- Job: the face that touches, parts and takes the arc in a vacuum interrupter. Two identical plates meet face to face.
- Datum: the rim of the copper cup that carries it, 56 mm outside and 44 mm bore. The plate is brazed on this rim.
- Six slots open in the rim, 60 degrees apart, the first 9.4 degrees from the reference axis. They must not be bridged, since eddy currents would delay the cup's axial field.
- A steel support with a 30 mm head meets the plate's back 1 mm below the rim.
- Closing force 3330 N; 1250 A continuous; arcs up to 31.5 kA.
- Each plate may lose 1.5 mm in its life.
- Open, the pair must hold 75 kV impulse across 11 mm.
- 100,000 a year.

An arcing face must neither weld nor erode quickly, yet conduct well. Copper-chromium does this. It is pressed and sintered, which also forms the slits, and then turned on faces and rim.

The plate is 3 mm thick above the cup's rim, so half remains after 1.5 mm of wear. A 43.9 mm register reaches 1 mm down into the 44 mm bore; it centres the plate and meets the support.

Six slits, 2 mm wide, run from 9 mm off the axis out through the rim, each over a slot mouth. They go through the full 4 mm, because a remaining web would let eddy currents close their loop. The uncut middle holds the six sectors together.

At 56 mm across, 31.5 kA means 1.28 kA/cm², which is high and needs a breaking test. The outer 3 mm of the face falls away by 0.5 mm and the edge has a 2 mm radius, to lower the electric field there.

The model, in CadQuery:

```python
"""Contact plate."""

from math import asin, degrees, radians, tan
import cadquery as cq

BRAZE_GAP = 0.1
CONTACT_D = 56
CUP_BORE = 44
CUP_H = 15
SLOTS = 6
SLOT_ANGLE = 26
SLOT_Z = 13
RECESS = 1
PLATE_T, PLATE_BEVEL, PLATE_DROP, PLATE_R = 3, 3, 0.5, 2
SLIT_W, SLIT_ROOT = 2, 9
SLIT_TURN = degrees(asin((CUP_H - SLOT_Z) / tan(radians(SLOT_ANGLE)) / ((CONTACT_D + CUP_BORE) / 4)))


def bevelled_disc(h, bevel, drop, r):
    """A disc of the contacts' diameter on z = 0, its upper rim bevelled and rounded."""
    rim = CONTACT_D / 2
    return (
        cq.Workplane("XZ")
        .polyline([(0, 0), (rim, 0), (rim, h - drop), (rim - bevel, h), (0, h)])
        .close()
        .revolve(360, (0, 0), (0, 1))
        .edges("%CIRCLE")
        .edges(">>Z[-2]")
        .fillet(r)
    )


def plate_slits():
    """Radial slits against eddy currents, one over the mouth of each of the cup's slots."""
    return (
        cq.Workplane("XY")
        .polarArray(CONTACT_D / 2, SLIT_TURN, 360, SLOTS)
        .slot2D(CONTACT_D - 2 * SLIT_ROOT, SLIT_W)
        .extrude(PLATE_T, both=True)
    )


spigot = cq.Workplane("XY").circle((CUP_BORE - BRAZE_GAP) / 2).extrude(-RECESS)

result = (
    bevelled_disc(PLATE_T, PLATE_BEVEL, PLATE_DROP, PLATE_R)
    .union(spigot)
    .cut(plate_slits())
)
```
